- This plate joins the turning hub of a glass lifter to its square frame, and gives the rotation lock something to enter.
- Datum: the hub's axis.
- Frame: a 290 × 290 mm opening between 50 mm steel tubes.
- Hub: an 84 mm spigot in front of a 90 mm shoulder, permanently joined to the plate.
- Lock: a 16 mm plunger, 100 mm from the axis, which reaches 9 mm past the plate's front face. Its tip has a 2 mm lead-in. It must lock at least every quarter turn.
- Two vacuum manifolds sit on the back, centred 127 mm above and below the axis. Each has two M5 screws, 12 mm above and below its centre.
- Loads: 3.9 kN sideways from the plunger; the pane's 7.8 kN, acting 70 mm from the plate.
- 200 a year, outdoors.

A flat plate welded into the opening does three jobs at once: it carries the hub, stiffens the frame and serves as the index ring. It is laser cut from 10 mm S355, like steel to the tubes around it.

The outline fills the 290 mm opening, with 8 mm cut off each corner. The centre hole is 84.4 mm, so the spigot drops in and the shoulder sets its depth.

Eight index holes lock every 45°, twice as often as asked, for four more drilled holes. They are 16.5 mm wide, so the plunger falls in easily, at the price of a little rotary play. The plunger bears on about 7 mm of plate, so 3.9 kN gives 35 MPa and needs no hardened bushes.

Index holes and M5 threads are made in a jig after welding. Weld shrinkage then can't move them off the hub's axis.

The part in CadQuery (millimetres):

```python
"""Deck."""

import cadquery as cq

FRAME = 390
TUBE = 50
WINDOW = FRAME - 2 * TUBE
DECK, DECK_T, DECK_CORNER = WINDOW, 10, 8
INDEX_R, INDEX_HOLES, INDEX_HOLE = 100, 8, 16.5
HUB_SPIGOT = 84
HUB_HOLE = HUB_SPIGOT + 0.4
MANIFOLD_UP = 127
MANIFOLD_SCREW_Y = 12

deck = (
    cq.Workplane("XY")
    .box(DECK, DECK, DECK_T, centered=(True, True, False))
    .edges("|Z")
    .chamfer(DECK_CORNER)
    .faces(">Z")
    .workplane(origin=(0, 0, DECK_T))
    .hole(HUB_HOLE)
    .polarArray(INDEX_R, 0, 360, INDEX_HOLES)
    .hole(INDEX_HOLE)
    .pushPoints(
        [
            (0, side * MANIFOLD_UP + dy)
            for side in (1, -1)
            for dy in (-MANIFOLD_SCREW_Y, MANIFOLD_SCREW_Y)
        ]
    )
    .hole(5)  # M5, for the manifolds
)

result = deck
```
